- Sets the distance between the two lenses of a microscope eyepiece.
- Both lenses are 20 mm across, with their domed faces toward each other. The lower dome has a radius of 20.5 mm, the upper one 24.9 mm.
- The gap between the two domes, on the axis, must be 4.9 mm.
- Lenses and spacer lie in one bore of 20.1 mm. A threaded ring presses the stack together by hand force.
- Light passes through an 18 mm opening under the lower lens and must not be cut off further up.
- Stray reflections from the inside would show in the picture.
- Dry indoor use; 30,000 a year.

A plain tube does this, turned from 6061-T6 and anodised black to keep reflections down.

It is 20 mm outside, an easy fit in the 20.1 mm bore. The 18.4 mm inside stays just clear of the 18 mm light opening and leaves a 0.8 mm wall, stiff enough for the light clamping.

The ends are cut square. Each inner edge then touches its dome on an 18.4 mm circle, which centres the tube on the lenses. The length follows from that circle: the domes fall back by 2.18 and 1.76 mm there, so 4.9 + 2.18 + 1.76 = 8.84 mm.

The model, in FreeCAD:

```python
"""Lens spacer."""

from math import sqrt
import FreeCAD as App
import Part
from FreeCAD import Vector

EYE_LENS_Z = 24.5
FIELD_LENS_Z = 8.3
FIELD_LENS, EYE_LENS = (20, 1.6, 2.6), (20, 5, 2.1)  # diameter, rim thickness and dome height; each lens's outer face, away from the spacer, lies at its Z


def rise(d, rim, bulge, at):
    """Thickness of a lens at the diameter `at`."""
    r = (d * d / 4 + bulge**2) / (2 * bulge)
    return rim + bulge - r + sqrt(r * r - at * at / 4)


SPACER_Z = (EYE_LENS_Z - rise(*EYE_LENS, 18.4), FIELD_LENS_Z + rise(*FIELD_LENS, 18.4))

top, bottom = SPACER_Z

outer = Part.makeCylinder(20 / 2, top - bottom, Vector(0, 0, bottom))
bore = Part.makeCylinder(18.4 / 2, top - bottom, Vector(0, 0, bottom))
result = outer.cut(bore)

Part.show(result)
```
